- Brings one motor's turn from a cardan shaft into a robot's wrist gearbox.
- Positions along the shaft, from its driven end at 0:
  - 0 to 22: spline for the cardan hub, module 1.25, 16 teeth. The hub's mouth runs on a 25 mm pilot from 32 to 37.
  - 42 to 49: lip seal on 25 mm.
  - 54 to 66: ball bearing, bore 25.
  - 111 to 127: mating wheel, module 2, 38 teeth, 62 mm between centres.
  - 130 to 139: ball bearing, bore 15.
- Two other wheels, 80 mm across, turn on the mating wheel's axis between 69 and 106.
- Torque 10 N m, 25 at peak, both ways; 6,570 rpm, in oil.
- No gear grinder.
- 1,500 a year.

With 62 mm between centres and 38 teeth opposite, the pinion gets 24 teeth. Its 52 mm tips allow it to be cut in one piece with the shaft, which saves a key and a fit at 6,570 rpm. The teeth are 18 mm long and overlap the wheel by 1 mm each side.

Between the bearings the shaft is 30 mm thick. The neighbouring wheels reach to 22 mm from its axis, so 7 mm stay free. The pinion sits close to the small bearing, which takes about four fifths of the tooth load: some 0.9 kN of 1.1 at peak.

Behind the spline a groove of 16.5 mm, 10 mm long, lets a shaper cutter run out below the tooth roots. It is the thinnest place that carries torque, and 25 N m twists it with 28 MPa. A usual hob of 50 mm would need 13.6 mm there and would cut into the hub's pilot, so the spline is shaped.

The steel is 16MnCr5, turned, hobbed at the pinion, shaped at the spline and case hardened. The flanks are superfinished, with 0.1 mm off each tooth for distortion. Seal track and bearing seats are ground in one holding, so they run true to each other.

The model, in CadQuery:

```python
"""A4 pinion shaft, along z. Its driven end, the brief's 0, lies at z = 708."""

from math import acos, cos, pi, radians, sin, tan
import cadquery as cq


class Gear:
    def __init__(self, module, teeth, backlash=0.04, addendum=1):
        self.module = module
        self.teeth = teeth
        self.backlash = backlash
        self.addendum = addendum


SNUG = 0.01
PLAY = 0.04
WRIST_SPLINE = Gear(1.25, 16, 0.03)
INPUT_PINION = Gear(2, 24, 0.1)
WHEEL_X, WHEEL_T = 819, 16
GEAR_FLOOR_X = 774
GEAR_SEAM_X = 838
PINION_END_X = 708
SPLINE_L = 22
SPLINE_RUN_OUT = 10


def stepped(z, *steps, edge=0.5):
    """The outline (radius, z) of a shaft from z upward, by (diameter, length), with its edges chamfered."""
    points = []
    for k, (d, length) in enumerate(steps):
        before, after = (min(edge, (d - steps[n][0]) / 2) if 0 <= n < len(steps) else edge for n in (k - 1, k + 1))
        points += [(d / 2 - before, z), (d / 2, z + before)] if before > 0 else [(d / 2, z)]
        z += length
        points += [(d / 2, z - after), (d / 2 - after, z)] if after > 0 else [(d / 2, z)]
    return list(dict.fromkeys((round(r, 4), round(h, 4)) for r, h in points))


def turn(outside):
    """Revolves a round piece about z."""
    points = [(0, outside[0][1]), *outside, (0, outside[-1][1])]
    return cq.Workplane("XZ").polyline(points).close().revolve(360, (0, 0, 0), (0, 1, 0))


def tip_d(gear):
    return gear.module * (gear.teeth + 2 * gear.addendum)


def half_tooth(gear, pitch_r, r):
    """Half the angle that a 20 degree involute tooth takes at radius r."""
    def involute(radius):
        angle = acos(min(1, pitch_r * cos(radians(20)) / radius))
        return tan(angle) - angle
    return (pi * gear.module / 2 - gear.backlash) / (2 * pitch_r) + involute(pitch_r) - involute(r)


def toothed(plane, gear, tip):
    """Draws the section of a spur gear, with a tooth on +x."""
    pitch_r = gear.module * gear.teeth / 2
    root = pitch_r - 1.25 * gear.module
    foot = pitch_r * cos(radians(20))
    middle = foot + (tip / 2 - foot) * 0.45
    step = 2 * pi / gear.teeth

    def at(r, side, tooth):
        angle = tooth * step + side * half_tooth(gear, pitch_r, r)
        return r * cos(angle), r * sin(angle)

    outline = plane.moveTo(*at(root, -1, 0))
    for k in range(gear.teeth):
        outline = (
            outline.lineTo(*at(foot, -1, k))
            .threePointArc(at(middle, -1, k), at(tip / 2, -1, k))
            .threePointArc(at(tip / 2, 0, k), at(tip / 2, 1, k))
            .threePointArc(at(middle, 1, k), at(foot, 1, k))
            .lineTo(*at(root, 1, k))
            .lineTo(*at(root, -1, k + 1))
        )
    return outline.close()


def tooth_gaps(gear, start, end):
    blank = cq.Workplane("XY", origin=(0, 0, start)).circle(tip_d(gear) / 2 + 1)
    return toothed(blank, gear, tip_d(gear) + 0.2).extrude(end - start)


SPLINE_RELIEF = 16.5

outside = stepped(
    PINION_END_X,
    (tip_d(WRIST_SPLINE), SPLINE_L + SPLINE_RUN_OUT),
    (25 - PLAY, 21),
    (25 + SNUG, 13),
    (30, WHEEL_X - GEAR_FLOOR_X - 1),
    (tip_d(INPUT_PINION), WHEEL_T + 2),
    (20, GEAR_SEAM_X - WHEEL_X - WHEEL_T - 1),
    (15 + SNUG, 9),
)
relief = (
    cq.Workplane("XY", origin=(0, 0, PINION_END_X + SPLINE_L))
    .circle(tip_d(WRIST_SPLINE) / 2 + 1)
    .circle(SPLINE_RELIEF / 2)
    .extrude(SPLINE_RUN_OUT)
)

result = (
    turn(outside)
    .cut(relief)
    .cut(tooth_gaps(WRIST_SPLINE, PINION_END_X, PINION_END_X + SPLINE_L + 1))
    .cut(tooth_gaps(INPUT_PINION, WHEEL_X - 1, WHEEL_X + WHEEL_T + 1))
)
```
